Between a ball nut's bracket and the machine table above it, a gap of nominally 10 mm is left on purpose; this piece fills it, so that the nut lies in line with its screw. The bracket's top is 190 mm across and 110 mm along the screw. From its middle, four M16 screws pass at 70 mm across and 38 mm along, and two 16 mm pins at 70 mm across. The pins locate table and bracket to each other directly. The feed pushes with up to 60 kN along the screw. The true gap is measured on each machine, and 30 machines are built a year.

The gap differs on every machine, so thickness is the only size that matters here. A stack of shims would do it too, but each layer adds a joint that can slip and settle. I use one solid plate of C45, sawn from flat bar, drilled, and ground to the measured gap; 10 mm is its nominal size.

It covers the bracket's whole top, 190 × 110 mm, for the stiffest joint. The 60 kN goes through by friction: at 0.15, each of the four screws must clamp 100 kN. That presses the plate with about 20 MPa. The screws must be of class 10.9, because an M16 of class 8.8 clamps only about 80 kN.

All six holes are 17.5 mm, the clearance for M16. The pins pass through loosely, because they locate the two neighbours and not this plate, so one drill makes every hole.

CAD program (CadQuery, mm):

```python
"""X fitting plate."""

import cadquery as cq

half_width = 95
hold_x = 70
hold_pitch = 76
hold = 16
BRACKET_LONG = 110
FITTING = 10  # nominal thickness of the plate between bracket and table, ground at assembly to bring the nut into line with its screw
METRIC = {5: (0.8, 5.5, 8.5, 4), 6: (1, 6.6, 10, 5), 8: (1.25, 9, 13, 6), 10: (1.5, 11, 16, 8), 12: (1.75, 13.5, 18, 10),
          14: (2, 15.5, 21, 12), 16: (2, 17.5, 24, 14), 20: (2.5, 22, 30, 17), 24: (3, 26, 36, 19)}

result = (
    cq.Workplane("XY")
    .box(2 * half_width, BRACKET_LONG, FITTING, centered=(True, True, False))
    .faces(">Z").workplane()
    .rarray(2 * hold_x, hold_pitch / 2, 2, 3)
    .hole(METRIC[hold][1])
)
```
